- Spreads the light of a row of blue LEDs, and closes the slot in a vehicle's wall through which it shines.
- Datum: the slot's centre.
- Slot: upright, 100 × 8 mm with round ends, in a steel wall 1.5 mm thick that is curved to an outside radius of 90 mm about an upright axis.
- It is fitted from inside, over two M3 studs that stand on the wall 60 mm above and below the datum. Each has a weld flange 4.5 mm across and 0.8 high. On each stud, an M3 nut on a nylon washer 7 mm across holds the piece.
- Behind it, on the same studs, sits a circuit board of 134 × 16 mm.
- Room inside: 150 × 20 mm.
- It should fill the slot right to the outside, so that no dirt pocket forms.
- Dry indoor use, hands and cleaning cloths.
- 400 a year.

An injection mould doesn't pay for 400 a year, so I mill the piece from 6 mm acrylic sheet, in a translucent blue that scatters the light. A clear tint would only colour it, and each LED would show as a dot.

It has two levels. The flange is 134 × 16 and 3.6 thick, the same outline as the board behind. A tongue, 99.6 × 7.6, stands 2.4 above it and fills the slot with 0.2 mm of play on each side.

The flat flange touches the curved wall only along its two long edges. Across 16 mm the inside of the bend stands 0.36 mm off in the middle. The tongue must therefore bridge 0.36 + 1.5 = 1.86 mm before it reaches the outside. At 2.4 it ends about half a millimetre proud, so no pocket is left.

The two holes are 5 mm, which clears the studs' weld flanges and lets the piece lie against the wall.

CAD program (build123d, mm):

```python
"""Diffuser. The origin lies behind the slot's centre, on the flange's inner face; y points up, and z out through the slot."""

from build123d import *

LIGHT_W = 8
LIGHT_L = 100
DIFFUSER_W, DIFFUSER_L, DIFFUSER_T, TONGUE_H, TONGUE_PLAY = 16, 134, 6, 2.4, 0.2
STUD_PITCH = 120

with BuildPart() as diffuser:
    with BuildSketch():
        RectangleRounded(DIFFUSER_W, DIFFUSER_L, 3)
    extrude(amount=DIFFUSER_T - TONGUE_H)
    with BuildSketch():
        SlotOverall(LIGHT_L - 2 * TONGUE_PLAY, LIGHT_W - 2 * TONGUE_PLAY, rotation=90)
    extrude(amount=DIFFUSER_T)
    with GridLocations(0, STUD_PITCH, 1, 2):
        Hole(5 / 2)

result = diffuser.part
```
